The rope drum of a small crane winch needs a cheek at each end to keep the rope on. One cheek also holds the rope's end.

Taken from the drum's axis and end face:
- the barrel is 150 mm outside. Its end face is a ring from 125 to 150 mm, with six M6 threads on a 138 mm circle
- an oil seal of 125 mm outside diameter sits flush in the barrel's end and should not creep out; a fixed hub of 105 mm passes through it
- a fixed side plate stands 12 mm from the end face
- nothing else comes within 130 mm of the axis
- 6 mm rope, one layer
- a clamp block, 36 mm wide, 30 mm high and centred 94 mm from the axis, squeezes the rope's end against the inner face with two M6 screws, 18 mm apart on a radius; pull about 220 N

60 a year.

The cheek is a flat ring of 8 mm S355, laser cut and then drilled. It leaves 4 mm to the side plate, too little for screw heads, so the six fixing holes are countersunk from the outer face.

Its outside diameter is 220 mm. The clamp block reaches out to 109 mm from the axis in its middle and to 110.5 mm at its corners. These stand 0.5 mm past the rim, which does no harm, as nothing else comes within 130 mm. The rim stands 35 mm above the barrel, or 29 mm above the single layer of rope, so a slack wrap is unlikely to climb over.

The bore is 118 mm. That clears the fixed hub by 6.5 mm all round and overlaps the seal's edge by 3.5 mm, which keeps the seal in its seat.

Two M6 threads for the clamp lie 85 and 103 mm from the axis. They go right through, for the full 8 mm of thread. Both cheeks get them, so one piece serves either end.

CAD program (CadQuery, mm):

```python
"""Drum flange. Its top is the outer face."""

import cadquery as cq

CLEAR = {6: 6.6, 8: 9, 10: 11, 12: 13.5, 16: 17.5}
SINK = 2.24  # ISO 10642 head, in diameters
DRUM_FLANGE_D = 220
DRUM_FLANGE_T = 8
DRUM_BOLT_D, DRUM_BOLTS, DRUM_BORE = 138, 6, 118
ROPE_CLAMP_R = 94
ROPE_CLAMP_BOLTS = 18

ROPE_CLAMP_HOLES = [(0, -ROPE_CLAMP_BOLTS / 2), (0, ROPE_CLAMP_BOLTS / 2)]
FLANGE_CLAMP_HOLES = [(x, y - ROPE_CLAMP_R) for x, y in ROPE_CLAMP_HOLES]

flange = (
    cq.Workplane("XY")
    .circle(DRUM_FLANGE_D / 2)
    .circle(DRUM_BORE / 2)
    .extrude(DRUM_FLANGE_T)
    .faces(">Z")
    .workplane(origin=(0, 0, 0))
    .polarArray(DRUM_BOLT_D / 2, 0, 360, DRUM_BOLTS)
    .cskHole(CLEAR[6], SINK * 6, 90)
    .faces(">Z")
    .workplane(origin=(0, 0, 0))
    .pushPoints(FLANGE_CLAMP_HOLES)
    .hole(6)
)

result = flange
```
